Design the sole of a walking robot's foot.

- It is bonded and screwed under a flat metal foot plate, 102 × 248 mm with 19 mm corners, whose underside stands 28 mm above the floor.
- Datum: the point under the ankle. The plate reaches 134 mm ahead and 114 mm behind.
- The plate has nine M4 threads: 38 mm to each side at 100 mm ahead, 10 mm behind and 100 mm behind; 16 mm to each side at 92 mm ahead; one on the middle line at 120 mm ahead.
- The robot weighs 360 N and may put all of it on one foot, or on the toe edge, which should lie 135 mm ahead. Steps land with a knock.
- The floor is smooth, dry and indoors, and must not be marked by metal.
- 80 a year. There are no tools for high-volume moulding.

Grip and a soft landing call for rubber, but a solid block 28 mm high would be heavy at the end of the leg. I make a shell: a 4 mm tread, a 4 mm wall that is thicker at the toe, and 3 mm ribs that divide the inside into cells of about 38 × 30 mm, smaller at the toe. The ribs stand directly under the plate, so they carry the weight when the foot lands flat.

The toe edge needs more. There the wall stands nearly alone: at 4 mm thick, some 120 mm of it would take the 360 N at 0.75 MPa. In rubber with a modulus of 4 MPa, such a wall, 24 mm high, folds at 0.5 to 0.7 MPa, even before the knock of a step. So the wall is 11 mm thick across the toe and round both its corners. This brings the stress down to about 0.3 MPa. A wall little more than twice as high as it is thick does not fold at that stress: it is only squeezed, by some 2 mm. The thick wall runs back to the first rib and takes in the outer boss on each side, so the mould needs no thin steel between them.

All cells open upward. A two-part mould that parts at the top face can therefore press the sole from a weighed charge of natural rubber, without side cores.

Nine bosses, 15 mm across, surround the screws. The heads bear on 4 mm of rubber just under the plate, 24 mm above the floor, so they cannot touch it. Their access holes widen from 9 to 10 mm downward, to leave the mould. The two rearmost bosses alone would stand only 0.7 mm off the wall in the heel's corners, and steel that thin and 24 mm deep would not last in the mould's core. So both corners are solid rubber round their bosses, 22 × 23 mm.

The outline is 104 × 250 mm, 1 mm beyond the plate all round, so rubber meets an obstacle first. The tread's edge is rounded to 3 mm.

The model, in build123d:

```python
"""Sole. A ribbed rubber shell, open under the foot plate."""

import math
from build123d import *

FOOT_W = 104
FOOT_TOE = 135
FOOT_HEEL = 115
FOOT_R = 20
SOLE_H = 28
TOE_WALL = 11  # a wall of 4 would fold under the robot's weight
SOLE_SCREWS = [(x, y) for x in (-38, 38) for y in (-100, 10, 100)] + [(0, -120), (-16, -92), (16, -92)]
CUT = Mode.SUBTRACT


def face_of(corners):
    """A polygon. A third number rounds its corner, or chamfers it if negative."""
    points, runs = [Vector(c[0], c[1]) for c in corners], []
    for k, c in enumerate(corners):
        p, size = points[k], c[2] if len(c) > 2 else 0
        back, on = (points[k - 1] - p).normalized(), (points[(k + 1) % len(points)] - p).normalized()
        half = math.radians(back.get_angle(on)) / 2
        reach = size / math.tan(half) if size > 0 else -size
        crown = p + (back + on).normalized() * (size / math.sin(half) - size) if size > 0 else None
        runs.append((p + back * reach, crown, p + on * reach))
    edges = []
    for (a, crown, b), after in zip(runs, runs[1:] + runs[:1]):
        if (a - b).length > 1e-6:
            edges.append(Edge.make_line(a, b) if crown is None else Edge.make_three_point_arc(a, crown, b))
        if (b - after[0]).length > 1e-6:
            edges.append(Edge.make_line(b, after[0]))
    face = Face(Wire(edges))
    return face if face.normal_at().Z > 0 else -face


def turned(*corners):
    """A body of revolution about z, from its corners (radius, z)."""
    return Solid.revolve(Plane.XZ * face_of(corners), 360, Axis.Z)


def foot_plan(less=0.0):
    with BuildSketch() as plan:
        with Locations((0, (FOOT_HEEL - FOOT_TOE) / 2)):
            RectangleRounded(FOOT_W - 2 * less, FOOT_TOE + FOOT_HEEL - 2 * less, FOOT_R - less)
    return plan.sketch


def toe_wall():
    """What the thick wall takes from the cells: round the toe, and back to the first rib."""
    with BuildSketch() as wall:
        with Locations((0, -92)):
            Rectangle(FOOT_W, FOOT_TOE, align=(Align.CENTER, Align.MAX))
        add(foot_plan(TOE_WALL), mode=CUT)
    return wall.sketch


with BuildPart() as sole:
    extrude(foot_plan(), amount=-SOLE_H)
    fillet(sole.edges().group_by(Axis.Z)[0], 3)
    with BuildSketch() as cells:
        add(foot_plan(4))
        add(toe_wall(), mode=CUT)
        with Locations((-FOOT_W / 2, FOOT_HEEL), (FOOT_W / 2, FOOT_HEEL)):  # the heel's corners are solid round their bosses
            Rectangle(44, 46, mode=CUT)
        with Locations((0, (FOOT_HEEL - FOOT_TOE) / 2)):
            with GridLocations(0, 41, 1, 5):
                Rectangle(FOOT_W, 3, mode=CUT)
            with GridLocations(32, 0, 2, 1):
                Rectangle(3, 2 * FOOT_TOE, mode=CUT)
        with Locations(*SOLE_SCREWS):
            Circle(7.5, mode=CUT)
    extrude(amount=4 - SOLE_H, mode=CUT)
    for x, y in SOLE_SCREWS:
        add(Pos(x, y) * turned((0, 0), (2.25, 0), (2.25, -4), (4.5, -4), (5, -SOLE_H), (0, -SOLE_H)), mode=CUT)

result = sole.part
```
